The piston of a double-acting air cylinder, 40 mm bore. It carries the seal, guide ring and switch magnet, and drives the rod.

- It travels between two soft stops 123 mm apart, which together give 0.8 mm at 10 bar. The stroke must be 100 to 101 mm.
- The stops touch both faces between 19 and 29 mm diameter.
- Rod: 16 mm, tapped M8 in its end, with an O-ring centred 3.5 mm from that end. An M8x30 socket screw with a 13 mm head holds it from the rear and needs at least 12 mm of thread.
- Seal 40 x 31 x 3.2.
- Split guide ring: 36.7 mm inside, 1.5 mm thick, 10 mm wide.
- Magnet: two half rings, 36.4 x 25.2 x 5, held without glue.
- Push 1,257 N at 10 bar; up to 4.4 kN from a stop when it lands hard.
- 30,000 a year.

The stops settle the length: 123 less a 100.1 mm stroke leaves 22.9 mm, and their give at 10 bar makes the stroke 100.9.

I turn it from 6061-T6: light to stop, and non-magnetic round the magnet. Outside, grooves and socket are cut in one chucking so that they run true. At 39.3 mm across, it leaves the guide ring to touch the bore first.

The magnet's groove lies in the floor of the guide ring's seat, so the ring shuts the halves in and they take no length of their own. The seal sits nearer the rod, in a 31 mm groove 3.7 mm wide.

The rod's socket is 7 mm deep, which covers its O-ring, and has a 20 degree lead-in. The 15.9 mm floor leaves 14.1 mm of the screw for the rod. The rear face also has a shallow round-bottomed groove, outside the area that the stop touches.

The model, in FreeCAD:

```python
"""Piston. The rear face is at z = 0."""

import math
import FreeCAD as App
import Part
from FreeCAD import Vector

BORE = 40  # H9: mirror-drawn, hard anodised, then polished to Ra 0.4 or finer
STROKE = 100  # +1.0/0
TRAVEL = STROKE + 0.1  # bumper to bumper; at 10 bar the two bumpers give 0.8 more
BODY_L = 92 + STROKE  # shoulder to shoulder
COVER_L = 22
EDGE = 0.5  # broken edges and lead-ins
LEAD_ANGLE = 20  # lead-in wherever a seal or the bush passes
SPIGOT_L = 11
LEAD_SLOPE = math.tan(math.radians(LEAD_ANGLE))
COVER_END = COVER_L + SPIGOT_L
BUMPER_PROUD = 1.5
ROD_SIZE = 16
BOLT_HOLE = 8.4  # ISO 273 fine
BOLT_MOUTH = 9.2  # just clears the fillet under the head
PISTON_L = BODY_L - TRAVEL - 2 * (COVER_END + BUMPER_PROUD)
PISTON_D = 39.3
PISTON_SOCKET_L = 7  # takes the rod's end
GUIDE_AT = 9  # middle of wear ring and magnet
WEAR_SEAT_D = 36.7
WEAR_W = 10
MAGNET_SEAT_D = 25
MAGNET_W = 5
RING_PLAY = 0.3  # wear ring and magnet in their grooves
PISTON_SEAL_AT = 18.2
PISTON_GROOVE_D = 31
PISTON_GROOVE_W = 3.7
FACE_GROOVE_D = 33  # round-bottomed relief in the rear face
FACE_GROOVE_W = 3
FACE_GROOVE_DEPTH = 2


def band(inner_d, outer_d, start, width):
    """A plain ring or groove."""
    base = Vector(0, 0, start)
    return Part.makeCylinder(outer_d / 2, width, base).cut(Part.makeCylinder(inner_d / 2, width, base))


def rims(shape, d, *heights):
    """The circular edges of diameter d about z, at those heights."""
    return [e for e in shape.Edges
            if isinstance(e.Curve, Part.Circle) and abs(e.Curve.Radius - d / 2) < 0.001
            and any((e.Curve.Center - Vector(0, 0, z)).Length < 0.001 for z in heights)]


piston = Part.makeCylinder(PISTON_D / 2, PISTON_L)

# Grooves for wear ring, magnet and seal
for d, at, width in ((WEAR_SEAT_D, GUIDE_AT, WEAR_W + RING_PLAY), (MAGNET_SEAT_D, GUIDE_AT, MAGNET_W + RING_PLAY),
                     (PISTON_GROOVE_D, PISTON_SEAL_AT, PISTON_GROOVE_W)):
    piston = piston.cut(band(d, BORE, at - width / 2, width))

# Socket for the rod, with a lead-in for the O-ring, and the bolt's hole
lead_l = EDGE / LEAD_SLOPE
piston = piston.cut(Part.makeCylinder(BOLT_HOLE / 2, PISTON_L))
piston = piston.cut(Part.makeCylinder(ROD_SIZE / 2, PISTON_SOCKET_L, Vector(0, 0, PISTON_L - PISTON_SOCKET_L)))
piston = piston.cut(Part.makeCone(ROD_SIZE / 2, ROD_SIZE / 2 + EDGE, lead_l, Vector(0, 0, PISTON_L - lead_l)))

piston = piston.makeChamfer(EDGE, rims(piston, PISTON_D, 0, PISTON_L))
piston = piston.makeChamfer((BOLT_MOUTH - BOLT_HOLE) / 2, rims(piston, BOLT_HOLE, 0))

# Relief in the rear face
middle = FACE_GROOVE_D / 2
r = FACE_GROOVE_W / 2
inner_low = Vector(middle - r, 0, -r)
inner_high = Vector(middle - r, 0, FACE_GROOVE_DEPTH - r)
outer_high = Vector(middle + r, 0, FACE_GROOVE_DEPTH - r)
outer_low = Vector(middle + r, 0, -r)
section = Part.Wire([
    Part.LineSegment(inner_low, inner_high).toShape(),
    Part.Arc(inner_high, Vector(middle, 0, FACE_GROOVE_DEPTH), outer_high).toShape(),
    Part.LineSegment(outer_high, outer_low).toShape(),
    Part.LineSegment(outer_low, inner_low).toShape(),
])
piston = piston.cut(Part.Face(section).revolve(Vector(0, 0, 0), Vector(0, 0, 1), 360))

result = piston
Part.show(result)
```
